In a cabinet's door lock, two lock rods hang on a flat steel crank. Each turns on a small pin that has to be fixed to the crank for good, while the rod must come off for service. 40,000 pins a year.

From the crank's face, on the rod's side:
- The crank is 4 thick, with a 5.1 hole for the pin. Nothing may stand out on its far side.
- The rod's eye is 3.2 thick with a 5.3 hole, and the middle of its thickness runs 3.05 off the face.
- A standard E-clip for a 4 mm groove, 0.7 thick, retains the rod.
- With a rod jammed partway through the turn, it pushes across the pin with up to 600 N.
- Dry air near electronics; no coating that grows whiskers.

The eye has to stand off the crank, so the pin gets a collar, 8 in diameter and 1.3 high. The collar is also projection welded to the crank, which leaves the far side flat. A flat underside would spread the current over 30 mm² of the crank's face, and the weld couldn't be relied on. So that face has a raised ring to gather the current, 6.5 in mean diameter, 1 wide at its foot and 0.5 high, headed along with the collar and pressed down in welding until the collar seats. Below it a 5 mm spigot, 3.5 long, centres the pin in the 4 mm plate and stays under its surface.

Above the collar a 5 mm journal runs for 3.5. The 3.2 eye then has 0.15 free on either side. The rod's 600 N acts 1.75 from the journal's root: 1,050 / 12.3 = 86 MPa, which soft C10C bears easily.

Next comes the clip's groove, 4 in diameter and 0.75 wide, and a plain end that brings the pin to 7 above the crank.

This is a cold heading job: the collar is upset in one blow from 5 mm wire, and the groove is rolled, with no turning waste. Zinc flake goes on after welding, so the weld is covered too.

The part in FreeCAD (millimetres):

```python
"""Crank pin, as headed. From the crank's inner face: a spigot, the collar with its weld ring, and a journal with the clip's groove."""

import FreeCAD as App
import Part
from FreeCAD import Vector

HEAVY = 4
CRANK_PIN_D, COLLAR_D, COLLAR_L, JOURNAL_L, CRANK_PIN_L = 5, 8, 1.3, 3.5, 7  # the rods turn on these pins
CLIP_D, CLIP_T = 4, 0.7  # E-clip DIN 6799
RING_D, RING_W, RING_H = 6.5, 1, 0.5  # the weld ring's mean diameter, foot and height
CLIP_Z = COLLAR_L + JOURNAL_L


def turned(*steps):
    """Cylinders (diameter, from z, to z) on one axis."""
    parts = [Part.makeCylinder(d / 2, high - low, Vector(0, 0, low)) for d, low, high in steps]
    return parts[0].multiFuse(parts[1:])


# Under the collar; welding presses it down until the collar seats
ring_section = [Vector((RING_D - RING_W) / 2, 0, 0), Vector(RING_D / 2, 0, -RING_H), Vector((RING_D + RING_W) / 2, 0, 0)]
ring = Part.Face(Part.makePolygon(ring_section + ring_section[:1])).revolve(Vector(0, 0, 0), Vector(0, 0, 1), 360)

result = turned((CRANK_PIN_D, 0.5 - HEAVY, 0), (COLLAR_D, 0, COLLAR_L), (CRANK_PIN_D, COLLAR_L, CLIP_Z),
                (CLIP_D, CLIP_Z, CLIP_Z + CLIP_T + 0.05),
                (CRANK_PIN_D, CLIP_Z + CLIP_T + 0.05, CRANK_PIN_L)).fuse(ring).removeSplitter()
Part.show(result)
```
